- Needed: 4,000 a year, for the gearless wheel motors of an indoor serving robot.
- Job: the turning ring of the motor. It carries the magnets inside, closes their magnetic circuit, and carries the tyre outside.
- Magnets: a bonded ring, 133.9 mm outside and 24 long, running 0.6 mm clear of the stator.
- End covers: one each side, flange 149.6 mm across, with a 133.96 mm spigot that enters 5.8 mm. Each is held by six M4 × 12 screws on a 142 mm circle, through 4 mm of cover.
- Tyre: moulded on, 165 mm outside, 44 wide.
- Load: 15 N·m peak torque, 175 N on the wheel, and up to 110 N sideways when turning.

Closing the magnets' circuit calls for a magnetic metal, so the ring is S235, turned from thick tube. A turned bore also keeps the 0.6 mm air gap even.

- **Width, 36 mm:** two spigots of 5.8 mm leave 24.4 mm between them, which holds the 24 mm magnets with 0.4 mm to spare.
- **Wall, 8 mm:** 134 mm inside and 150 outside puts the screw circle in the middle of the wall, with 2 mm of steel on either side of each M4 thread.
- **Threads:** 10 mm deep from both faces. The screws use 8 mm, and the two drillings don't meet.
- **Ridge:** a band 10 mm wide and 1 mm high round the outside keys the tyre against side load, so the bond doesn't work alone.

Small chamfers at the bore's ends lead the spigots in.

The model, in build123d:

```python
"""Rim. The magnets' back iron, with a ridge that keys the tyre."""

import math
from build123d import *

SIDES = (1, -1)  # the two end faces, at +z and -z
RIM_OD, RIM_ID, RIM_W, RIDGE_D, RIDGE_W, RIM_PCD, RIM_THREAD = 150, 134, 36, 152, 10, 142, 10
UP = (0, 0, 1)


def at(point, z=UP, x=None):
    """A place whose z points the given way."""
    return Location(Plane(origin=point, z_dir=z, x_dir=x or ((0, 1, 0) if abs(Vector(z).X) > 0.9 else (1, 0, 0))))


def outline(corners, inset=0, z=0):
    """A face through corners (x, y, radius), set in by inset."""
    points, n = [Vector(x, y, z) for x, y, _ in corners], len(corners)
    hand = math.copysign(1, sum(points[k - 1].cross(points[k]).Z for k in range(n)))
    ends = []
    for k, p in enumerate(points):
        a, b = (p - points[k - 1]).normalized(), (points[(k + 1) % n] - p).normalized()
        p += Vector(-a.Y - b.Y, a.X + b.X) * (hand * inset / (1 + a.dot(b)))
        turn = math.atan2(a.cross(b).Z, a.dot(b)) * hand
        r = corners[k][2] and max(corners[k][2] - math.copysign(1, turn) * inset, 0.5)
        reach = r * math.tan(abs(turn) / 2)
        ends.append((p - a * reach, r and p + (b - a).normalized() * r * (1 / math.cos(turn / 2) - 1), p + b * reach))
    edges = []
    for k, (start, middle, end) in enumerate(ends):
        if (start - ends[k - 1][2]).length > 1e-6:
            edges.append(Edge.make_line(ends[k - 1][2], start))
        if corners[k][2]:
            edges.append(Edge.make_three_point_arc(start, middle, end))
    face = Face(Wire(edges))
    return face if face.normal_at().Z > 0 else -face


def turned(corners):
    """A body of revolution about z through corners (r, z) or (r, z, radius)."""
    return Solid.revolve(Plane.XZ * outline([(*c, 0)[:3] for c in corners]), 360, Axis.Z)


def blind(d, depth, drill, more):
    """A tapped hole down from z = 0: the thread, the tap drill beyond it, and the drill's point."""
    point = drill / 2 / math.tan(math.radians(59))
    return turned([(0, 0), (0, -depth - more - point), (drill / 2, -depth - more), (drill / 2, -depth), (d / 2, -depth), (d / 2, 0)])


RIM_HOLES = [(RIM_PCD / 2 * math.cos(math.radians(a)), RIM_PCD / 2 * math.sin(math.radians(a))) for a in range(0, 360, 60)]
RIM_PROFILE = [(RIM_OD / 2, RIM_W / 2), (RIM_OD / 2, RIDGE_W / 2), (RIDGE_D / 2, RIDGE_W / 2), (RIDGE_D / 2, -RIDGE_W / 2), (RIM_OD / 2, -RIDGE_W / 2), (RIM_OD / 2, -RIM_W / 2)]

r, z = RIM_ID / 2, RIM_W / 2
with BuildPart() as rim:
    add(turned([*RIM_PROFILE, (r + 0.5, -z), (r, 0.5 - z), (r, z - 0.5), (r + 0.5, z)]))
    add([at((x, y, side * z), (0, 0, side)) * blind(4, RIM_THREAD, 3.3, 2.5) for x, y in RIM_HOLES for side in SIDES], mode=Mode.SUBTRACT)

result = rim.part
```
